A servo motor's stator core is a 76 mm stack of identical sheets, gripped by an aluminium housing with an 80 mm bore. An eight-pole magnet rotor of 39 diameter turns inside at up to 5000 rpm. The stack offers twelve teeth, 30° apart, and each must carry 0.63 mWb. Every tooth takes a coil of 0.84 mm wire over 0.5 mm liners, lying between 22.35 and 34.55 from the axis and reaching 6.7 to each side of the tooth's middle. Insulating end caps locate by a peg, just under 2 mm thick, on each tooth's centreline at 37.3 from the axis. Running temperature is about 110 °C. More than two million are needed a year.

The field alternates at 5000/60 × 4 = 333 Hz, so I take 0.35 mm M270-35A to limit iron loss. Over two million sheets a year call for a progressive die.

A tooth 5.5 wide carries 0.63 mWb at 0.00063 / (0.0055 × 0.076) = 1.5 T. The yoke takes half of that flux and is 3.8 at its narrowest, so it runs at about 1.1 T. The bore of 40 leaves a gap of 0.5 to the rotor. Tooth tips close each slot to a 1.2 mouth, which spreads the flux and steadies the torque. The outside is 80.09, for a 0.09 shrink fit. A 2 mm hole behind each tooth takes the cap's peg.

One closed ring keeps the bore round, but a winding needle cannot pass a 1.2 mouth. Before tooling, the die must be changed to part the ring between the teeth, so that each can be wound loose.

The part in build123d (millimetres):

```python
"""Stator lamination."""

import math
from build123d import *

STATOR_D = 80
TEETH = 12
SHEET = 0.35
STATOR_BORE, SHRINK_FIT = 40, 0.09
TOOTH_W, TOOTH_TIP, YOKE_AT, SLOT_R = 5.5, 22, 35, 0.7
MOUTH_W, MOUTH_END = 1.2, 20.8
PEG_AT = 37.3
PEG_D = 2


def polar(r, angle):
    return r * math.cos(math.radians(angle)), r * math.sin(math.radians(angle))


def turned(point, angle):
    c, s = polar(1, angle)
    return point[0] * c - point[1] * s, point[0] * s + point[1] * c


def rounded(points, plane=Plane.XY):
    """A sketch of (x, y, radius) corners."""
    with BuildSketch(plane) as outline:
        Polygon(*[p[:2] for p in points], align=None)
        for x, y, radius in points:
            if radius:
                fillet(outline.vertices().sort_by_distance((x, y, 0))[0], radius)
    return outline.sketch


HALF_PITCH = 180 / TEETH
YOKE_END = YOKE_AT / math.cos(math.radians(HALF_PITCH))


def slot_outline():
    """The slot between two teeth, along x."""
    half = [(STATOR_BORE / 2 - 1, -MOUTH_W / 2, 0), (MOUTH_END, -MOUTH_W / 2, 0.3), *[(*turned((u, TOOTH_W / 2), -HALF_PITCH), SLOT_R) for u in (TOOTH_TIP, YOKE_AT)]]
    return [*half, (YOKE_END, 0, 0), *[(x, -y, r) for x, y, r in reversed(half)]]


with BuildPart() as lamination:
    with BuildSketch():
        Circle((STATOR_D + SHRINK_FIT) / 2)
        Circle(STATOR_BORE / 2, mode=Mode.SUBTRACT)
        slot = rounded(slot_outline())
        with PolarLocations(0, TEETH, HALF_PITCH):
            add(slot, mode=Mode.SUBTRACT)
        with PolarLocations(PEG_AT, TEETH):
            Circle(PEG_D / 2, mode=Mode.SUBTRACT)
    extrude(amount=SHEET)

result = lamination.part
```
